An oil cooler under a machine's hood blows its warm air upward, and all of it must reach a grille in the roof instead of being drawn in again. From the fan's axis and the cooler's 200 x 186 mm upper face, the fan is 166 mm across and 36 mm high, M6 threads lie at (86, 79), (86, -79) and (-86, -79), and the grille's slots cover x -98 to 33 and y -39 to 85 in a sheet whose underside is 95 mm up. The hood lifts off for service, the fan's 6 mm lead must get out sideways, and the air is dusty and may reach 75 °C; 40 a year.

The grille sits off to one side of the fan, so the duct must change from nearly round to rectangular while it shifts across. Folded sheet would need many seams and a mould isn't worth 40 pieces, so I print it in PA12. The walls measure 3 mm level; where they lean most, 43° from upright, that leaves 2.2 mm of real thickness, enough for walls that carry only air and the push of the foam.

A collar clears the fan by 1 mm and rises straight for its 36 mm. From there the walls run to a mouth of 136 x 132 mm, which surrounds all the slots. The duct ends 91 mm up, and its 8 mm rim carries a foam strip in the last 4 mm, so the hood seals when it is set down and lifts off freely.

The foot is 4 mm thick and has three 10 mm holes for metal sleeves, which take the screws' force off the nylon. The fourth corner lies under the mouth, where no driver reaches. An 8 mm side hole lets the fan's lead out.

CAD program (CadQuery, mm):

```python
"""Cooler duct. It leads all of the fan's air to the roof, so that none comes round again."""

import math
import cadquery as cq

SLEEVE_HOLE = 10
COVER_T = 2
HOOD_TOP = 810
LAMP_WALL = 4
COOLER_Z = 665
FAN_D, COOLER_HALF, COOLER_T, FAN_HIGH = 166, (100, 93), 48, 36
DUCT_MOUTH, DUCT_WALL, DUCT_SEAL, DUCT_SCREWS = (-101, -43, 35, 89), 3, (8, 4), [(86, 79), (86, -79), (-86, -79)]  # the seal is squeezed from 6
DUCT_HIGH = HOOD_TOP - COVER_T - DUCT_SEAL[1] - COOLER_Z - COOLER_T


def rounded(z, x0, y0, x1, y1, r):
    """A rectangle with rounded corners at the height z, drawn counterclockwise."""
    k = r * (1 - math.sqrt(0.5))
    return (
        cq.Workplane("XY", origin=(0, 0, z))
        .moveTo(x0, y0 + r)
        .threePointArc((x0 + k, y0 + k), (x0 + r, y0))
        .lineTo(x1 - r, y0)
        .threePointArc((x1 - k, y0 + k), (x1, y0 + r))
        .lineTo(x1, y1 - r)
        .threePointArc((x1 - k, y1 - k), (x1 - r, y1))
        .lineTo(x0 + r, y1)
        .threePointArc((x0 + k, y1 - k), (x0, y1 - r))
        .close()
    )


def duct_mouth(z, grow):
    x0, y0, x1, y1 = DUCT_MOUTH
    return rounded(z, x0 - grow, y0 - grow, x1 + grow, y1 + grow, 8 + grow)


def collar(z, grow):
    half = FAN_D / 2 + 1 + grow
    return rounded(z, -half, -half, half, half, FAN_D / 2 - 6 + grow)


(x, y), rim = COOLER_HALF, DUCT_HIGH - DUCT_WALL


def funnel(grow):
    """The way from the fan's collar to the mouth."""
    wires = [collar(FAN_HIGH, grow).val(), duct_mouth(rim, grow).val()]
    return cq.Workplane(obj=cq.Solid.makeLoft(wires, True))


screws = cq.Workplane("XY").pushPoints(DUCT_SCREWS).circle(SLEEVE_HOLE / 2).extrude(LAMP_WALL)
lead = cq.Workplane("YZ", origin=(FAN_D / 2, 0, 20)).circle(8 / 2).extrude(10)  # the fan's lead

result = (
    rounded(0, -x, -y, x, y, 8).extrude(LAMP_WALL)
    .union(collar(0, DUCT_WALL).extrude(FAN_HIGH))
    .union(funnel(DUCT_WALL))
    .union(duct_mouth(rim, DUCT_SEAL[0]).extrude(DUCT_WALL))
    .cut(collar(0, 0).extrude(FAN_HIGH))
    .cut(funnel(0))
    .cut(duct_mouth(rim, 0).extrude(DUCT_WALL))
    .cut(screws)
    .cut(lead)
)
```
